Each front brush of a sweeper hangs on two parallel links, and this piece joins them to an upright sleeve that swings. From the lower link's pin, the upper link's pin is 70 mm up and the lifting actuator's is 225 mm up and 6 mm back. All are 12 mm pins in bushes 14 mm outside and 25 mm long, in forks 27.4 mm wide; the link forks' slots end 26 mm ahead of the pins. The links are 25.4 mm deep and swing from 11° above level to 20° below. The sleeve, 44.45 mm in diameter, stands 50 mm behind, from 55 mm below to 75 mm above. Above it a 36 mm washer must stay clear. Two stops, 18 mm across and 5 mm behind the pin, meet this piece's sides 38 to 47 mm below it. The actuator peaks at 2 kN, mostly level. Build 300 a year for wet use.

All three pins lie in one upright plane, so one plate can carry them. It is 25.4 mm thick for the 25 mm bushes and the 27.4 mm forks, laser-cut from S355, with three eyes reamed to 14 mm.

The back edge runs straight down the sleeve and is welded to it. Above the sleeve it stays about 4 mm clear of the washer. Past the link pins the front edge is 18 mm out, which leaves 8 mm to the bottom of the forks with the links level. At their lowest the lower corner of the upper fork's bottom comes to 26 cos 20° − 12.7 sin 20° = 20 mm, and about 2 mm is left. A foot reaches below the pins to the sleeve's lower end, and its flat sides meet the stops.

The upper part stands free, and the actuator bends it. Where it narrows to 25 mm, 95 mm below the actuator's pin, 1.9 kN of level force gives 0.18 kN m and about 70 MPa.

The part in FreeCAD (millimetres):

```python
"""Swing plate."""

import math

import FreeCAD as App
import Part
from FreeCAD import Vector

Y = Vector(0, 1, 0)
PLATE_6 = 6.35
PLATE_25 = 25.4
FACED = 24.6  # 1 inch plate ground on both faces, where it runs in a close fork or between bush flanges
BELT_Z = 486
SILL_H = 76.2
FRAME_Z = BELT_Z + SILL_H  # top of the sills and crossmembers
DECK_Z = FRAME_Z + PLATE_6
PIVOT_SEAT = 14
LINK_GAP = 70
LIFT_ANCHOR = (-6, 225)
SWING_REACH = 50
SLEEVE_D = 44.45
SLEEVE_Z = DECK_Z + FACED + 2.1
FRONT_LIFT_Z = 650


def outline(points):
    """A polygon of (u, v) or (u, v, corner radius)."""
    corners = [Vector(p[0], 0, p[1]) for p in points]
    bends = []  # start, middle and end of the arc at each corner, or the sharp corner alone
    for i, p in enumerate(points):
        corner = corners[i]
        if len(p) < 3 or p[2] <= 0:
            bends.append([corner])
            continue
        radius = p[2]
        before = (corners[i - 1] - corner).normalize()
        after = (corners[(i + 1) % len(corners)] - corner).normalize()
        half = before.getAngle(after) / 2
        setback = radius / math.tan(half)
        inward = (before + after).normalize()
        middle = corner + inward * (radius / math.sin(half) - radius)
        bends.append([corner + before * setback, middle, corner + after * setback])
    edges = []
    for i, bend in enumerate(bends):
        edges.append(Part.LineSegment(bends[i - 1][-1], bend[0]).toShape())
        if len(bend) == 3:
            edges.append(Part.Arc(*bend).toShape())
    return Part.Face(Part.Wire(edges))


def plate(face, way, thickness):
    return face.translated(way * (-thickness / 2)).extrude(way * thickness)


def through(d, spots, reach=200):
    """Holes along Y at (x, z), through all that lies within reach of the middle plane."""
    return [Part.makeCylinder(d / 2, 2 * reach, Vector(x, -reach, z), Y) for x, z in spots]


def lift_edge():
    """The working edge of a lift's base plate, past both link pivots and up to the actuator's eye."""
    return [(18, -18, 17), (18, LINK_GAP + 18, 20), (-2, LINK_GAP + 60, 20), (-2, LIFT_ANCHOR[1] - 32, 10), (10, LIFT_ANCHOR[1] - 10, 10)]


LIFT_HOLES = [(0, 0), (0, LINK_GAP), LIFT_ANCHOR]

back, low = SLEEVE_D / 2 - SWING_REACH, SLEEVE_Z - FRONT_LIFT_Z
piece = plate(outline([(back, low), (8, low), (8, -30), *lift_edge(), (10, LIFT_ANCHOR[1] + 16, 15), (back + 4, LIFT_ANCHOR[1] + 16, 15), (back, 100)]), Y, PLATE_25)
piece = piece.cut(through(PIVOT_SEAT, LIFT_HOLES))

result = piece
Part.show(result)
```
